- Housing of a small lamp swivel: it holds a ball that tilts in one plane only, and must stop the tilt at both ends.
- Datum: the ball's centre, z = 0; +z is forward.
- Ball: 12.5 mm, greased brass, put in from the rear. Its neck is 10 mm across with flats 6.9 mm apart, and swings from 10 degrees below +z to 80 above.
- Behind it: a 12.5 mm cup and a 12.2 mm spring that pushes the ball forward with 334 N, then a 13 mm flange from z = -21.5 to -20.
- Rear: a 16 mm ring seats at z = -26; its M14x0.5 thread reaches z = -21.5.
- Front room: a 14 mm collar on the neck sweeps round, its face 10 mm from the ball's centre.
- Visible, brass-coloured, 20,000 a year.

The spring's 334 N has to be held by a thin wall with a slot in it, so I take free-cutting steel, plated in brass and lacquered. It costs less than solid brass and is stiffer.

Outside it is 16 mm, flush with the ring. The front ends 8 mm ahead of the ball's centre with a 4 mm round. That leaves the collar about 1 mm in mid-swing, where a square edge would hit it.

Inside, a 12.6 mm bore guides cup and spring and ends in a spherical seat of the same size. The rear opens to 13.5 mm for the flange and carries 6 mm of M14x0.5 thread. The wall over the thread is 1 mm; 334 N puts 7 MPa in it.

The slot is 7 mm wide, 0.1 over the neck's flats, so the ball tilts but cannot spin. It is milled with the barrel leaning 10 degrees. Its two end walls lie 5 mm from the ball's centre, the neck's radius, so the neck meets them at -10 and +80 degrees.

CAD program (FreeCAD, mm):

```python
"""Barrel. Here the ball's centre lies at z = 35.5, not at 0; +z is forward and +x is up."""

import FreeCAD as App
import Part
from FreeCAD import Vector

LAMP_THREAD = 10
SWIVEL_D = 16
SEAM = 9.5
PIVOT = 35.5
TIP = 43.5
TIP_R = 4
RING_THREAD = 14
RING_PITCH = 0.5
BARREL_BORE = 12.6
BARREL_THREAD_L = 6
BARREL_CORE_L = 8                               # depth of the thread's core hole
SLOT_W, SLOT_R, SLOT_ROOT_R = 7, 1.6, 1.5
TILT_FROM = -10
NECK_D = LAMP_THREAD

seam = Vector(0, 0, SEAM)

barrel = Part.makeCylinder(SWIVEL_D / 2, TIP - SEAM, seam)
tip = max(barrel.Faces, key=lambda f: f.CenterOfMass.z)
barrel = barrel.makeFillet(TIP_R, tip.Edges)
barrel = barrel.cut(Part.makeCylinder(RING_THREAD / 2, BARREL_THREAD_L, seam))
barrel = barrel.cut(Part.makeCylinder((RING_THREAD - RING_PITCH) / 2, BARREL_CORE_L, seam))
barrel = barrel.cut(Part.makeCylinder(BARREL_BORE / 2, PIVOT - SEAM, seam))
barrel = barrel.cut(Part.makeSphere(BARREL_BORE / 2, Vector(0, 0, PIVOT)))

# its two ends stop the tilt
slot = Part.makeBox(SWIVEL_D + NECK_D, SLOT_W, SWIVEL_D,
                    Vector(-NECK_D / 2, -SLOT_W / 2, -NECK_D / 2))
slot = slot.makeFillet(SLOT_R, [e for e in slot.Edges if e.BoundBox.ZLength > SLOT_R])
root = min(slot.Faces, key=lambda f: f.CenterOfMass.z)
slot = slot.makeFillet(SLOT_ROOT_R, root.Edges)
slot.rotate(Vector(0, 0, 0), Vector(0, 1, 0), TILT_FROM)
slot.translate(Vector(0, 0, PIVOT))

result = barrel.cut(slot).removeSplitter()
Part.show(result)
```
